A rubber seal closes each side of a ball bearing, and this part is its stiff core. Rubber will be bonded to its outer side, round its rim and at its inner edge. Measure from the plane of the ball centres.

- The outer ring offers a shoulder at 6.2 mm, 43.6 mm in bore, with a groove 46.2 mm in diameter outside it.
- The seal is pushed in through a 45.4 mm opening, and the rubber rim alone should deform.
- The ball cage turns inside, reaching 4.9 mm from the plane at 38.5 mm diameter.
- The rubber lip hangs from the core's inner edge and touches a 34.1 mm track about 6 mm from the plane.
- Grease on one side, damp dust on the other.

Two go in every bearing, 400,000 a year.

The core only has to keep the rubber flat and round, so 0.46 mm DC01 strip will do. It is blanked, dished and pierced, then phosphated so that the rubber bonds.

Its outside is 44.4 mm. That overlaps the 43.6 mm shoulder by 0.4 mm all round, so steel sets the seal's depth, and it passes the 45.4 mm opening with 0.5 mm a side left for rubber.

The bore is 38.4 mm, which leaves about 2 mm of radius to the track for a flexible lip. Inside a knee at 40.8 mm the disc is dished 0.6 mm toward the balls. This brings its inner edge nearly level with the lip's contact at 6 mm, while 0.7 mm remains to the cage. The dish also stiffens the thin ring.

The model, in FreeCAD:

```python
"""Seal carrier."""

import math

import FreeCAD as App
import Part
from FreeCAD import Vector

RECESS_Z = 6.2
SHEET, BEND = 0.46, 0.5  # strip, and the base of its bend radius, which is 1.5 times this (0.75) at its middle
CARRIER_BORE, CARRIER_D = 38.4, 44.4
KNEE_D, DISH = 40.8, 0.6  # the carrier is dished toward the balls
KNEE = Vector(KNEE_D / 2, 0, RECESS_Z + SHEET / 2)
CARRIER_LINE = [
    Vector(CARRIER_BORE / 2, 0, KNEE.z - DISH),
    Vector(KNEE.x - DISH, 0, KNEE.z - DISH),
    KNEE,
    Vector(CARRIER_D / 2, 0, KNEE.z),
]
bends = 1.5 * BEND

# The strip rises at 45 degrees between its two bends
setback = bends * math.tan(math.radians(22.5))
low_center = CARRIER_LINE[1] + Vector(-setback, 0, bends)
high_center = CARRIER_LINE[2] + Vector(setback, 0, -bends)


def polar(center, radius, angle):
    a = math.radians(angle)
    return center + Vector(radius * math.cos(a), 0, radius * math.sin(a))


def strip_side(offset):
    """One side of the strip, offset upward from its middle line."""
    start = CARRIER_LINE[0] + Vector(0, 0, offset)
    end = CARRIER_LINE[3] + Vector(0, 0, offset)
    low = [polar(low_center, bends - offset, a) for a in (-90, -67.5, -45)]
    high = [polar(high_center, bends + offset, a) for a in (135, 112.5, 90)]
    edges = [
        Part.LineSegment(start, low[0]).toShape(),
        Part.Arc(*low).toShape(),
        Part.LineSegment(low[2], high[0]).toShape(),
        Part.Arc(*high).toShape(),
        Part.LineSegment(high[2], end).toShape(),
    ]
    return start, end, edges


bottom_start, bottom_end, bottom = strip_side(-SHEET / 2)
top_start, top_end, top = strip_side(SHEET / 2)
outer_end = Part.LineSegment(bottom_end, top_end).toShape()
inner_end = Part.LineSegment(top_start, bottom_start).toShape()
profile = Part.Face(Part.Wire(bottom + [outer_end] + top[::-1] + [inner_end]))

result = profile.revolve(Vector(0, 0, 0), Vector(0, 0, 1), 360)
Part.show(result)
```
